Under a lift's foot bar a toothed belt turns close to the floor. It needs a cover against fingers and dropped parts that a fitter can take off for belt work.

Datum: the bar's top face, and the front pulley's axis.
- The bar is 80 mm wide and 10 mm thick, and runs well past both pulleys.
- Each long edge has M4 threads 5 mm below the top, at -13 and +167 mm.
- The pulley axes are at 0 and 140 mm; the second can move 3 mm further. Their flanges are 42 mm in diameter.
- The lowest turning part is 36 mm below the top.
- On each edge sits a bracket 50 mm wide, centred at 120 mm, that reaches 16 mm down.
- The floor is 85 mm down.
- Number: two a year.

I make a U-shaped tray from 1.5 mm stainless sheet, laser-cut and bent four times. It needs no paint that a fitter's tools would chip near the floor. Its inside width is the bar's 80 mm, so the sides lie on the bar's edges and four M4 screws go in from the sides, where a key can reach them.

The sides are 39 mm high. That leaves 3 mm under the lowest turning part and keeps the tray about 44 mm off the floor. They are 216 mm long, from 10 mm ahead of the front pulley's flange to 21 mm behind the rear one at full tension; with a flap at each end the tray is 222 mm long.

Each side is notched for its bracket: 56 mm wide and 20 mm deep, which leaves 3 mm at each flank and 4 mm below. So the tray drops off without touching the brackets. With open ends it would keep fingers out from below and from the sides, but not from the ends. There it would fail as a finger guard: each opening would be 80 mm wide and 29 mm high, and the front pulley's flange turns only 10 mm inside the sides' ends. So the tray's floor has a flap at each end, 76 mm wide and bent up just outside the ends of the sides; 27 mm high, it leaves 2 mm under the bar, and 2.5 mm to the end of each side. No finger passes there.

CAD program (build123d, mm):

```python
"""Belt guard. Its floor's top lies on z = 0, 39 below the foot bar's top, and its middle on y = 0, 77 behind the front pulley's axis.
TRAY_Y and LEDGE_Y (the brackets' middle) count from the machine's front, 210 ahead of that axis.
It is screwed to the foot bar's edges, and notched round the two brackets. A flap closes each end."""

from build123d import *

LEDGE_W = 50
LEDGE_Y = 330
COVER_T, COVER_R = 1.5, 1.5
LIFT_BAR_W = 80
SILL_T = 10
TRAY_L, TRAY_H, TRAY_Y, TRAY_PITCH, TRAY_NOTCH = 216, 39, 287, 180, 20  # belt guard
FLAP_W, FLAP_H = 76, 27  # keep fingers out at its ends; 2 below the foot bar
UP = (0, 0, 1)
RIGHT = (1, 0, 0)
BACK = (0, 1, 0)
HIGH = (Align.CENTER, Align.CENTER, Align.MAX)
CLEARANCE = {3: 3.4, 4: 4.5, 5: 5.5, 6: 6.6, 8: 9}
BOTH = (-1, 1)


def at(point, z=UP, x=None):
    """The place at point whose z axis (and x axis, if given) point that way."""
    return Location(Plane(point, x or (BACK if abs(tuple(z)[0]) > 0.99 else RIGHT), z))


def holes(points, way, d, depth):
    """Holes that enter at points, on a face that looks along way."""
    with Locations(*[at(p, way) for p in points]):
        Cylinder(d / 2, depth, align=HIGH, mode=Mode.SUBTRACT)


def folded(points, t, r):
    """The section of a sheet t thick whose middle runs through points, bent with the inside radius r."""
    runs = [(Vector(*b) - Vector(*a)).normalized() for a, b in zip(points, points[1:])]
    normals = [Vector(-u.Y, u.X) for u in runs]
    mitres = [normals[0], *[(a + b) / (1 + a.dot(b)) for a, b in zip(normals, normals[1:])], normals[-1]]
    sides = {s: [Vector(*p) + m * (s * t / 2) for p, m in zip(points, mitres)] for s in BOTH}
    with BuildSketch() as section:
        with BuildLine():
            Polyline(*sides[-1], *sides[1][::-1], close=True)
        make_face()
        for k in range(1, len(points) - 1):
            inside = 1 if runs[k - 1].cross(runs[k]).Z > 0 else -1
            for s in BOTH:
                fillet(section.vertices().sort_by_distance(sides[s][k])[0], r if s == inside else r + t)
    return section.sketch


TRAY_SCREWS_Y = [TRAY_Y + s * TRAY_PITCH / 2 for s in BOTH]

t, w = COVER_T, (LIFT_BAR_W + COVER_T) / 2
flap_y = TRAY_L / 2 + COVER_R + t / 2  # the flap's middle; its bend starts where the sides end
flaps = [folded([(s * (TRAY_L / 2 - 10), -t / 2), (s * flap_y, -t / 2), (s * flap_y, FLAP_H)], t, COVER_R) for s in BOTH]
with BuildPart() as part:
    with BuildSketch(Plane.XZ):
        add(folded([(-w, TRAY_H), (-w, -t / 2), (w, -t / 2), (w, TRAY_H)], t, COVER_R))
    extrude(amount=TRAY_L / 2, both=True)
    with BuildSketch(Plane.YZ):
        for flap in flaps:
            add(flap)
    extrude(amount=FLAP_W / 2, both=True)
    with BuildSketch(Plane.YZ):
        with Locations((LEDGE_Y - TRAY_Y, TRAY_H)):
            RectangleRounded(LEDGE_W + 6, 2 * TRAY_NOTCH, 2)
    extrude(amount=LIFT_BAR_W, both=True, mode=Mode.SUBTRACT)
    holes([(w + t / 2, y - TRAY_Y, TRAY_H - SILL_T / 2) for y in TRAY_SCREWS_Y], RIGHT, CLEARANCE[4], 2 * w + t)

result = part.part
```
